This piece joins a robot's column and pan servo to the pan bearing. Ten a year. Load: 35 N, 2.2 N m tipping, 1.8 N m turning.

Origin: bearing axis, upper face of its inner ring (50.8 mm bore, 55.2 outside); x forward.

- A clamping sleeve below has a 46 mm recess, floor at -4.35, and four 3.4 mm holes on a 39 mm circle at 45°.
- The fixed housing, 71 mm across, ends at +1.2; its flange lies at -3.35.
- The servo's flat lies at +11.15, x -13 to 48. Its cover, 27 wide, x 0 to 41.5, hangs 3.5 lower. M2.5 nuts sit over (45.3, ±11). Its hub, 29.2 mm across, passes down the axis.
- Two column plates stand 34 mm apart, 3 mm thick, notched 29.3 mm wide about x = 0 up to +7.75. They have 3.4 mm holes at x -21.5, height +8.15, and x 38.5, height +4.95. Their feet stand at +3.15, and ahead of x 34.5 they reach down to +1.15.
- A 4 mm stop pin hangs at x 46.
- A flat lead, 6 mm wide, is taped to a rim 76 mm across.

Bearing, servo and column all meet here from different sides, so one solid piece keeps them true to each other. It is milled from aluminium, underside first, and coated white. The shoulder, boss, keel's flanks, threads and pin hole are masked: the boss has only 0.05 mm of play a side in the sleeve, which a coat would fill, and the flanks have none between the plates.

Below, a shoulder bears on the inner ring and a boss, 45.9 mm across, enters the sleeve; four M3 threads in it take the clamp. A skirt of 72 mm bore covers the housing with 0.5 mm to spare. The disc's roof over the housing is only 1.45 mm thick, so a keel 34 mm wide crosses it and carries the tipping load.

The keel's front steps support the servo's flat, with a channel 27.3 mm wide for its cover. Two 29 mm tabs enter the plates' notches, with round reliefs where a cutter cannot leave a sharp corner. M3 threads in the flanks hold the plates. The bore is 31 mm, 0.9 mm clear of the hub. The keel's nose holds the pressed stop pin, which takes 1.8 / 0.046 = 39 N.

CAD program (CadQuery, mm):

```python
"""Turntable. Its z = 0 is the underside of its rim, 2.85 below the brief's datum. FOOT_H, PAN_Z and the heights in KEEL_SCREWS count from the tabletop under the robot, 11.35 below that datum."""

import cadquery as cq

SHEET = 3  # black acrylic of the column plates and the base, continuous cast: its thickness holds within 5 %
PLAY = 0.15  # each side of the servo's cover in its channel
GRIP = 0.01  # interference of the stop pin in its hole, on the radius
M25_CLEAR = 2.8
M3_THREAD, M3_DRILL = 7.5, 9  # depths of a blind tapped hole
EDGE = 0.4
FOOT_H = 5
BASE_TOP = FOOT_H + SHEET
PLATE_SHEET = 2
PLATE_Z = FOOT_H - PLATE_SHEET
SERVO_FACE = 17
COVER_FACE = 20.5
COVER_WIDE = 27
END_HOLE = 45.3
END_ROWS = 22
HORN_FACE = 23.5
END_PLACES = [(END_HOLE, side * END_ROWS / 2) for side in (-1, 1)]
RACE_WIDE = 6.35
LIP = 1.2
INNER_LIP_D = 54
CLAMP_GAP = 0.2
RUNNING_GAP = 0.5
HOUSING_D = 71
SLEEVE_RECESS = 46
SLEEVE_FLOOR = 2
SLEEVE_CIRCLE = 39
HUB_H = 13
PAN_Z = PLATE_Z + HUB_H + HORN_FACE  # middle of the pan servo
TABLE_D, TABLE_DISC, TABLE_BORE, TAB_LEN = 76, 6, 31, 29
TABLE_Z = BASE_TOP + RUNNING_GAP  # the turntable's heights count from the underside of its rim
SKIRT_BORE, BOSS_D = HOUSING_D + 2 * RUNNING_GAP, SLEEVE_RECESS - 0.1
BOSS_FOOT, TABLE_SHOULDER = FOOT_H + SLEEVE_FLOOR + CLAMP_GAP - TABLE_Z, FOOT_H + RACE_WIDE - TABLE_Z
GROOVE_DEEP = TABLE_SHOULDER + LIP + RUNNING_GAP
KEEL_REAR, KEEL_FRONT, KEEL_UNDER, KEEL_ROUND, KEEL_RELIEF = -27, 50, 4.5, 2.1, (1.6, 1.2)
KEEL_GAPS, CHANNEL_WIDE = ((-18, 18), (33, 42)), COVER_WIDE + 2 * PLAY  # room for the servo's horn and cover
HEAD_WELL_D, HEAD_WELL_TOP = 5, 8.6  # the screw heads stay clear of the leads
KEEL_TOP, STEP_TOP = PAN_Z - COVER_FACE - CLAMP_GAP - TABLE_Z, PAN_Z - SERVO_FACE - TABLE_Z
STOP_PIN_X = 46
STOP_PIN_D = 4
KEEL_SCREWS = [(-21.5, 19.5), (38.5, 16.3)]
COLUMN_INSIDE = 2 * SERVO_FACE


def level(z):
    """A horizontal workplane at a height."""
    return cq.Workplane("XY", origin=(0, 0, z))


def span(x0, x1, wide):
    """A block between its ends, up from the top of the keel."""
    return level(KEEL_TOP).center((x0 + x1) / 2, 0).rect(x1 - x0, wide).extrude(STEP_TOP)


def keel():
    """The column plates are screwed to the keel's flanks; its two tabs stand in their notches, with a relief on each side for the cutter."""
    height = STEP_TOP - KEEL_UNDER
    body = (
        level(KEEL_UNDER)
        .center((KEEL_REAR + KEEL_FRONT) / 2, 0)
        .rect(KEEL_FRONT - KEEL_REAR, COLUMN_INSIDE)
        .extrude(height)
        .edges("|Z")
        .fillet(KEEL_ROUND)
    )
    tabs = level(KEEL_UNDER).rect(TAB_LEN, 2 * (SERVO_FACE + SHEET)).extrude(height)
    reliefs = (
        level(KEEL_UNDER)
        .rarray(TAB_LEN + 2 * KEEL_RELIEF[0], COLUMN_INSIDE + 2 * KEEL_RELIEF[1], 2, 2)
        .circle(KEEL_ROUND)
        .extrude(height)
    )
    return body.union(tabs).cut(reliefs)


table = cq.Workplane("XY").circle(TABLE_D / 2).extrude(TABLE_DISC).union(keel())
for gap in KEEL_GAPS:
    table = table.cut(span(*gap, 2 * TABLE_D))
table = table.cut(span(0, KEEL_GAPS[1][0], CHANNEL_WIDE))

# its skirt covers the bearing housing; a shoulder bears on the inner ring, and a boss enters the sleeve
table = (
    table.cut(level(0).circle(SKIRT_BORE / 2).extrude(GROOVE_DEEP))
    .union(level(TABLE_SHOULDER).circle(INNER_LIP_D / 2).extrude(GROOVE_DEEP - TABLE_SHOULDER))
    .union(level(BOSS_FOOT).circle(BOSS_D / 2).extrude(GROOVE_DEEP - BOSS_FOOT))
    .copyWorkplane(level(STEP_TOP))
    .pushPoints([(0, 0)])
    .hole(TABLE_BORE)
    .faces("<Z")
    .edges()
    .chamfer(EDGE)
)

table = (
    table.copyWorkplane(level(STEP_TOP))
    .pushPoints(END_PLACES)
    .hole(M25_CLEAR)
    .cut(level(0).pushPoints(END_PLACES).circle(HEAD_WELL_D / 2).extrude(HEAD_WELL_TOP))
)

# blind tapped holes: what a tap and a drill take out
for d, depth in ((3, M3_THREAD), (2.5, M3_DRILL)):
    for side in (-1, 1):
        flank = cq.Workplane("XZ", origin=(0, side * SERVO_FACE, -TABLE_Z))
        table = table.cut(flank.pushPoints(KEEL_SCREWS).circle(d / 2).extrude(side * depth))
    table = table.cut(level(BOSS_FOOT).polarArray(SLEEVE_CIRCLE / 2, 45, 360, 4).circle(d / 2).extrude(depth))

table = table.copyWorkplane(level(STEP_TOP)).pushPoints([(STOP_PIN_X, 0)]).hole(STOP_PIN_D - 2 * GRIP)

result = table
```
